Four rods hold a servo motor together by pulling its two end castings against the shell between them. Each must keep 8.75 kN of tension through years of heating and cooling.

Measured rearward from the motor's mounting face: the front casting has a 9 mm clearance hole and a seat at 12.5, which takes a washer 1.6 thick and an M8 nut 6.8 high. The rear casting, in aluminium, starts at 370 and is tapped M8, 19 deep. Nothing may reach the mounting face. In between, the rod runs in the open, 101.4 from the motor's axis, past a shell of radius 94. Coolant splashes it. 4,800 a year.

The load is plain tension, so the rod is straight C45 bar, cut to length, chamfered 0.8 mm and threaded at both ends. There is no head to forge: the rear end screws into the casting and a nut tightens the front.

At the M8 thread 8,750 N acts on 36.6 mm², or 239 MPa, which C45 bears. The rod is 384 mm long. It starts 2 mm below the mounting face, so about 2 mm stands out of the nut, and ends at 386 mm. That puts 16 mm of thread, twice the diameter, into the aluminium and leaves 3 mm before the thread runs out.

Over its 356 mm free length the rod stretches about 0.3 mm, so a few hundredths of settling at the joints cost little tension. At 8 mm it clears the shell by 3.4 mm. Paint keeps off rust.

The part in CadQuery (millimetres):

```python
"""Tie rod. Its front end is at z = 0, 2 mm behind the motor's mounting face, and it runs rearward along -Z."""

import cadquery as cq

TIE_D = 8
TIE_L = 384

result = (
    cq.Workplane("XY")
    .circle(TIE_D / 2)
    .extrude(-TIE_L)
    .edges("%CIRCLE")
    .chamfer(0.8)
)
```
